This is the moving surface at the rear of a drone's left wing. Measure from its hinge line, at the control horn.

The wing's opening runs from 71 mm inboard to 390 mm outboard. A fixed web closes it 3 mm ahead of the hinge line. The wing's faces pass about 7 mm above and 7 mm below that line at mid-length, and vary by about 0.5 mm at most over the opening. Its trailing edge is straight, 50 mm behind, 1.7 mm thick and 2.5 mm below the line.

Three bought hinges sit 45 mm inboard, and 160 and 365 mm outboard. Each has a 4.2 mm knuckle on the line and a 3 mm shank, 14 mm long, pointing aft. The horn has two 3 mm pegs that enter from below, 9 and 19 mm behind the line.

It swings 22° up and 28° down. Air loads it with about 6 N in cruise, and the servo can stall at 0.65 N m. Rain and sun. 100 a year.

Since the wing's faces hardly change along the opening, one constant section with flat sides follows them within 0.5 mm. That allows a straight strip: spruce, sawn to a bevelled section, drilled in a jig and painted. It is stiff along its length, needs no mould and holds glued pins well. At about 186 cm³ it weighs some 80 g.

It is 457 mm long, which leaves 2 mm at each end. The section is 14.2 mm thick near the hinge and 1.7 mm at the trailing edge.

The nose is a blunt V whose point is 1.5 mm ahead of the hinge line. A square nose there would swing its lower corner 4.7 mm forward at 28° down and hit the web at 3 mm. Bevelled, the corner reaches 1.6 mm.

Each hinge gets a 6.5 mm pocket, so the knuckle lies on the hinge line, and a 3.3 mm hole, 15 mm deep. Two 3.3 mm blind holes from below take the horn's pegs.

CAD program (FreeCAD, mm):

```python
"""Left aileron."""

import FreeCAD as App
import Part
from FreeCAD import Vector

GLUE = 0.1
BUTT = GLUE / 2  # each side of the seams between a wing's skins
BOOM_Y, SADDLE_W = 425, 40
CENTRE_END, OUTER_ROOT, TIP_Y = BOOM_Y - SADDLE_W / 2, BOOM_Y + SADDLE_W / 2, 1180
OUTER_TE = -190
WING_ROWS = [(0, 84, -218), (CENTRE_END, 50, OUTER_TE), (OUTER_ROOT, 47, OUTER_TE), (TIP_Y, -26, OUTER_TE)]  # y, leading edge, trailing edge
SKIN = 0.8
WING_FOIL = (0.13, 0.02, SKIN)
AILERON_HINGE, AILERON_SPAN, AILERON_HINGES = (-140, 790, 2.5), (-69, 388), (-45, 160, 365)
HORN_PEGS = (-9, -19)
PEG_HOLE = 3.3
NOSE = 1.5
SHOULDER = -2
HINGE_HOLE = 3.3
HINGE_SHANK = 14
KNUCKLE_ROOM = 6.5
KNUCKLE_DEPTH = 3


def rod(d, start, end):
    way = Vector(*end) - Vector(*start)
    return Part.makeCylinder(d / 2, way.Length, Vector(*start), way)


def foil_z(le, te, x, side, foil):
    """The upper (1) or lower (-1) face of a NACA four-digit section with a blunt trailing edge."""
    (thickness, camber, edge), chord = foil, le - te
    s = (le - x) / chord
    half = 5 * thickness * chord * (0.2969 * s ** 0.5 - 0.126 * s - 0.3516 * s ** 2 + 0.2843 * s ** 3 - 0.1036 * s ** 4)
    mean = camber * chord * (s * (0.8 - s) / 0.16 if s < 0.4 else (0.2 + 0.8 * s - s * s) / 0.36)
    return mean + side * (half + edge * s + BUTT)


def wing_edges(y):
    rows = WING_ROWS[:2] if abs(y) < BOOM_Y else WING_ROWS[2:]
    share = (abs(y) - rows[0][0]) / (rows[1][0] - rows[0][0])
    return tuple(a + (b - a) * share for a, b in zip(rows[0][1:], rows[1][1:]))


def wing_z(x, y, side):
    return foil_z(*wing_edges(y), x, side, WING_FOIL)


AILERON_SECTION = [
    (NOSE, 0), *((x, wing_z(AILERON_HINGE[0] + x, 950, side) - AILERON_HINGE[2]) for x, side in
                 ((SHOULDER, 1), (OUTER_TE - AILERON_HINGE[0], 1), (OUTER_TE - AILERON_HINGE[0], -1), (SHOULDER, -1)))]
PEG_TOP = -0.5


def hinge_sockets(shape, places):
    for y in places:
        shape = shape.cut(rod(KNUCKLE_ROOM, (NOSE + 1, y, 0), (-KNUCKLE_DEPTH, y, 0)))
        shape = shape.cut(rod(HINGE_HOLE, (0, y, 0), (-HINGE_SHANK - 1, y, 0)))
        # the drill's point
        shape = shape.cut(Part.makeCone(KNUCKLE_ROOM / 2, 0, 0.3 * KNUCKLE_ROOM,
                                        Vector(-KNUCKLE_DEPTH, y, 0), Vector(-1, 0, 0)))
    return shape


def make_aileron():
    points = [Vector(x, AILERON_SPAN[0], z) for x, z in AILERON_SECTION]
    section = Part.Face(Part.makePolygon(points + points[:1]))
    aileron = section.extrude(Vector(0, AILERON_SPAN[1] - AILERON_SPAN[0], 0))
    aileron = hinge_sockets(aileron, AILERON_HINGES)
    for x in HORN_PEGS:
        aileron = aileron.cut(rod(PEG_HOLE, (x, 0, -12), (x, 0, PEG_TOP + 0.5)))
    return aileron.removeSplitter()


result = make_aileron()
Part.show(result)
```
